A warehouse robot's chassis rests on two rocking arms, each hinged by one pin. Design that pin; 6,000 are needed a year.

- The arm is a cast-aluminium fork with 20 mm bores. From its inner face outward: a wall of 5.5 mm, a gap of 15.7 mm, a wall of 8.8 mm.
- The outer wall has a recess, 26.5 mm across and 2 mm deep, around the bore.
- An oiled bronze bush, 20 mm bore and 15 mm long, fills the gap and belongs to the chassis.
- A 15 mm washer is screwed flat to the fork's outer face, its centre 18.5 mm from the pin's axis. It is all that may hold the pin in.
- The battery starts 4.5 mm inboard of the fork. The wall of its tray comes within 1.5 mm, but ends below the pin.
- Load 2.7 kN across the pin, swinging 1.75° each way, in dust.
- The pin goes in from outside and must come out again for service.

Strength hardly matters here: 2.7 kN in double shear is 5 MPa on a 20 mm pin, even where an M6 thread hollows it. Wear in the bush does, at 2,700/(20 × 15) = 9 MPa under small swings. I turn the pin from 42CrMo4 bar, bought quenched and tempered, and grind the journal to 19.96 mm so that it slides into both walls and the bush.

A head 26 mm across and 2 mm thick fills the recess and ends flush with the fork. The keeper washer's edge comes within 11 mm of the axis, so it covers 2 mm of the head's rim. The head can't move inward past its seat or outward past the washer, and no groove or cross hole is needed.

The whole pin is 30 mm long and ends flush with the inner wall, clear of the battery. A slim chamfer there leads it through the three bores.

Getting it out again takes one more feature: a plain flush head offers nothing to pull on, and the 4.5 mm between fork and battery is too little for a drift. So the head has an M6 thread in its centre, 12 mm deep, and a screw can draw the pin out once the washer is off.

CAD program (build123d, mm):

```python
"""Pivot pin. z runs outward along its axis; the fork's inner face is at z = 64, its outer face at z = 94."""

from build123d import *

PIVOT_D = 20
PIN_HEAD_D = 26
PIN_HEAD_T = 2
ARM_IN = 64
CHEEK_OUT = 94
PULL_D = 6
PULL_PITCH = 1
PULL_L = 12


def half_section(points):
    """The sketch of a turned shape from (radius, z) corners; a third number rounds that corner."""
    with BuildSketch(Plane.XZ, mode=Mode.PRIVATE) as s:
        with BuildLine():
            Polyline([p[:2] for p in points], close=True)
        make_face()
        for r, z, radius in (p for p in points if len(p) == 3):
            fillet(s.vertices().sort_by_distance((r, z, 0))[0], radius)
    return s.sketch


def turned(points, mode=Mode.ADD):
    revolve(half_section(points), Axis.Z, mode=mode)


PIN_R, PIN_NECK = PIVOT_D / 2 - 0.02, CHEEK_OUT - PIN_HEAD_T
PIN_PROFILE = [(0, ARM_IN), (PIN_R - 0.5, ARM_IN), (PIN_R, ARM_IN + 1), (PIN_R, PIN_NECK), (PIN_HEAD_D / 2, PIN_NECK), (PIN_HEAD_D / 2, CHEEK_OUT), (0, CHEEK_OUT)]

# The M6 thread by which a screw draws the pin out, at its full diameter, with the tap drill three pitches deeper
DRILL_R, PULL_END = (PULL_D - PULL_PITCH) / 2, CHEEK_OUT - PULL_L
DRILL_END = PULL_END - 3 * PULL_PITCH
PULL_PROFILE = [(0, CHEEK_OUT), (PULL_D / 2, CHEEK_OUT), (PULL_D / 2, PULL_END), (DRILL_R, PULL_END), (DRILL_R, DRILL_END), (0, DRILL_END)]

with BuildPart() as p:
    turned(PIN_PROFILE)
    turned(PULL_PROFILE, Mode.SUBTRACT)

result = p.part
```
